In a pallet wrapping robot, one piece joins the steering post, the front fork and the arm that feels for the load. Datum: the steering axis, x rearward, y to the right, angles from x; heights from the top of the fork.

- Below: two cheeks, 6.35 thick, outer faces at y ±29.5, top edges from x −135 to 45.
- On the axis: the post's 25 mm spigot.
- At radius 75, 10°: the 16 mm spigot of a stop post, which a spring pulls with up to 1 kN, 34 above the fork.
- Along 121°: the arm's three M8 screws at radii 55, 90 and 125. The arm takes 200 N sideways at radius 770.
- The front tyres, 200 in diameter, touch height 0 above their axle (x 0), from y ±74 outward.
- The tiller's foot begins at x −105.
- 600 yearly.

The arm loads this piece most. Its 200 N act 680 mm beyond the middle screw, so 136 N m over the 70 mm between the outer screws: 1.9 kN each. In 12.7 mm S235 plate an M8 thread has ten turns, and the two welded spigots get a seat as long as the plate is thick.

The outline follows the load paths: a body over the cheeks, a corner to the rear for the stop post, and a tongue along 121° for the arm. The tongue's rear edge slopes forward as it goes outward. If it covered the axle line it would rub on the right tyre, whose crown is level with the seat's underside. The front edge stops at x −100, 5 mm short of the tiller's foot.

The plate is laser cut with 8 mm corners. The spigot holes are 0.3 mm over size for welding, and the arm's holes are tapped.

The part in build123d (millimetres):

```python
"""Steering seat."""

import math
from build123d import *

T12 = 12.7
HEAD_BEARING = (25, 52, 15)  # 6205
STOP_R = 75
STOP_ANGLE = 10
STOP_SPIGOT = 16
ARM_ANGLE = 121
ARM_BOLTS = (55, 90, 125)


def polar(r, degrees):
    return r * math.cos(math.radians(degrees)), r * math.sin(math.radians(degrees))


def holes(d, places):
    """Round holes, as a sketch to subtract."""
    with BuildSketch(mode=Mode.PRIVATE) as sketch:
        with Locations(*places):
            Circle(d / 2)
    return sketch.sketch


def outline(corners, radius=0):
    """A polygon, with its corners rounded."""
    with BuildSketch(mode=Mode.PRIVATE) as sketch:
        with BuildLine():
            FilletPolyline(*corners, radius=radius, close=True) if radius else Polyline(*corners, close=True)
        make_face()
    return sketch.sketch if sketch.sketch.faces()[0].normal_at().Z > 0 else Sketch([-sketch.sketch.faces()[0]])


with BuildPart() as seat:
    with BuildSketch():
        add(outline([(-100, -38), (60, -38), (98, -2), (98, 32), (-5, 44), (-58, 131), (-100, 106)], 8))
        add(holes(HEAD_BEARING[0] + 0.3, [(0, 0)]), mode=Mode.SUBTRACT)
        add(holes(8, [polar(r, ARM_ANGLE) for r in ARM_BOLTS]), mode=Mode.SUBTRACT)
        add(holes(STOP_SPIGOT + 0.3, [polar(STOP_R, STOP_ANGLE)]), mode=Mode.SUBTRACT)
    extrude(amount=T12)

result = seat.part
```
